We need the pinion that drives a robot's wrist-roll shaft, 1,500 a year. It rides on a servomotor and must come out to the rear with it, through a Ø50 passage.

Measured from the motor's face:
- Shaft Ø19, 33 mm long, 6 × 6 key, M6 thread in its end.
- Driven wheel: 56 teeth, module 2, centre distance 77 mm, from 72 to 88 mm.
- On the wheel's axis there are two more wheels that the pinion must not touch in service: Ø106 from 28 to 44 mm, and one with the same 56 teeth, Ø116, from 50 to 66 mm.
- A needle bearing 20 × 26 × 12, from 102 to 114 mm, can support the far end.

Torque 8 N m rated, 20 peak; speed up to 4,360 rpm; running in grease.

Twenty-one teeth of module 2 suit the 77 mm centre distance. Their Ø46 tip clears the passage by 2 mm all round. On the way out they miss the Ø106 wheel by 77 − 53 − 23 = 1 mm, and slide through the teeth of the other wheel, which match.

In service the hub runs beside that Ø116 wheel, where only 77 − 58 = 19 mm of radius is free. A Ø30 hub leaves 4 mm. Its thinnest wall is 2.25 mm, at the undercut where the keyway ends.

The teeth sit well beyond the end of the motor's shaft, so I continue the part into a Ø20 journal for the needle bearing; the tooth force then does not bend an overhung shaft. An M6 screw, reached through an 11 mm bore in the journal, pulls the pinion home.

Needles and flanks both need hard steel: 16MnCr5, turned, hobbed, case-hardened and ground on the seats, with honed flanks.

The model, in CadQuery:

```python
"""Roll pinion. z = 0 is the hub's end, 5 mm in front of the motor's face; in the constants that face lies at GEARBOX_REAR."""

import math
import cadquery as cq

LEAD = 0.5  # lead-in chamfer of seats and turned edges
SIDE_BEARING = (20, 26, 12)  # HK 2012 in the forearm, at the tips of the roll and bend pinions
GEARBOX_REAR = 100
GEARBOX_FRONT = 208
MODULE = 2
BACKLASH = 0.08
PRESSURE_ANGLE = 20
SIDE_TEETH = (21, 56)
GEAR_X, GEAR_WIDTH = {"T": 128, "B": 150, "R": 172}, 16
KEYS = {32: (10, 8, 5), 19: (6, 6, 3.5)}  # DIN 6885 on the motors' shafts: width, height, depth in the shaft
ROLL_BEARING_X = GEARBOX_FRONT - 6

WRIST_MOTOR = {"shaft": 19, "reach": 33, "tapped": 6}
HUB_GAP = 5  # from a motor's face to its gear's hub
CLEARANCE = {3: 3.4, 4: 4.5, 5: 5.5, 6: 6.6, 8: 9, 10: 11, 12: 13.5, 16: 17.5, 20: 22}


def polar(radius, angle):
    return radius * math.cos(math.radians(angle)), radius * math.sin(math.radians(angle))


def half_tooth(module, teeth, radius, backlash=BACKLASH):
    """Half the angle, in degrees, that an involute tooth takes at a radius."""
    pitch, pressure = module * teeth / 2, math.radians(PRESSURE_ANGLE)
    here = math.acos(min(1, pitch * math.cos(pressure) / radius))
    return math.degrees((math.pi * module / 2 - backlash) / (2 * pitch) + math.tan(pressure) - pressure - math.tan(here) + here)


def tip_d(module, teeth):
    return module * (teeth + 2)


def tooth_gaps(module, teeth, z0, z1):
    """What the hob takes away; a tooth stands on +x."""
    pitch = module * teeth / 2
    root, tip = pitch - 1.25 * module, pitch + 1.1 * module
    start = pitch * math.cos(math.radians(PRESSURE_ANGLE))
    middle = (2 * start + tip) / 3
    at_start, at_middle, at_tip = (half_tooth(module, teeth, r) for r in (start, middle, tip))
    pitch_angle = 360 / teeth

    ring = (
        cq.Workplane("XY", origin=(0, 0, z0))
        .circle(tip + module)
        .moveTo(*polar(root, at_start - pitch_angle))
    )
    for k in range(teeth):
        angle = k * pitch_angle
        ring = (
            ring.lineTo(*polar(root, angle - at_start))
            .lineTo(*polar(start, angle - at_start))
            .threePointArc(polar(middle, angle - at_middle), polar(tip, angle - at_tip))
            .lineTo(*polar(tip, angle + at_tip))
            .threePointArc(polar(middle, angle + at_middle), polar(start, angle + at_start))
            .lineTo(*polar(root, angle + at_start))
        )
    return ring.close().extrude(z1 - z0)


def keyway_size(shaft):
    """Width of a hub's keyway, and its floor from the axis."""
    width, height, depth = KEYS[shaft]
    return width, shaft / 2 + height - depth + 0.2


PINION_HUB = 30
PINION_SCREW_SEAT = {"R": 75, "B": 75, "T": 35}
UNDERCUT, UNDERCUT_D = 4.15, {32: 40, 19: 25.5}  # at the floor of a motor gear's bore: the keyway's slotting tool runs out in it

teeth, origin, (race, _, width) = SIDE_TEETH[0], GEARBOX_REAR + HUB_GAP, SIDE_BEARING
start, cup = GEAR_X["R"] - origin, ROLL_BEARING_X - origin
end, tip_end = start + GEAR_WIDTH, cup + width
shaft, depth = WRIST_MOTOR["shaft"], WRIST_MOTOR["reach"] - HUB_GAP
screw_seat, counterbore = PINION_SCREW_SEAT["R"], 11

hub_r, gear_r = PINION_HUB / 2, tip_d(MODULE, teeth) / 2
collar_r, race_r = (race + 4) / 2, race / 2
bore_r, screw_r, head_r = shaft / 2, CLEARANCE[WRIST_MOTOR["tapped"]] / 2, counterbore / 2

# The half section, anticlockwise.
blank = (
    cq.Workplane("XZ")
    .polyline([
        (hub_r - LEAD, 0),
        (hub_r, LEAD),
        (hub_r, start),
        (gear_r - LEAD, start),
        (gear_r, start + LEAD),
        (gear_r, end - LEAD),
        (gear_r - LEAD, end),
        (collar_r, end),
        (collar_r, cup - 1 - LEAD),
        (collar_r - LEAD, cup - 1),
        (race_r, cup - 1),
        (race_r, tip_end - LEAD),
        (race_r - LEAD, tip_end),
        (head_r + LEAD, tip_end),
        (head_r, tip_end - LEAD),
        (head_r, screw_seat),
        (screw_r, screw_seat),
        (screw_r, depth),
        (bore_r, depth),
        (bore_r, LEAD),
        (bore_r + LEAD, 0),
    ])
    .close()
    .revolve(360, (0, 0, 0), (0, 1, 0))
)

relief = (
    cq.Workplane("XY", origin=(0, 0, depth - UNDERCUT))
    .circle(UNDERCUT_D[shaft] / 2)
    .extrude(UNDERCUT)
)

key_width, key_floor = keyway_size(shaft)
keyway = cq.Workplane("XY").box(key_floor, key_width, depth - UNDERCUT, centered=(False, True, False))

result = (
    blank.cut(relief)
    .cut(tooth_gaps(MODULE, teeth, start - 1, end + 1))
    .cut(keyway)
)
```
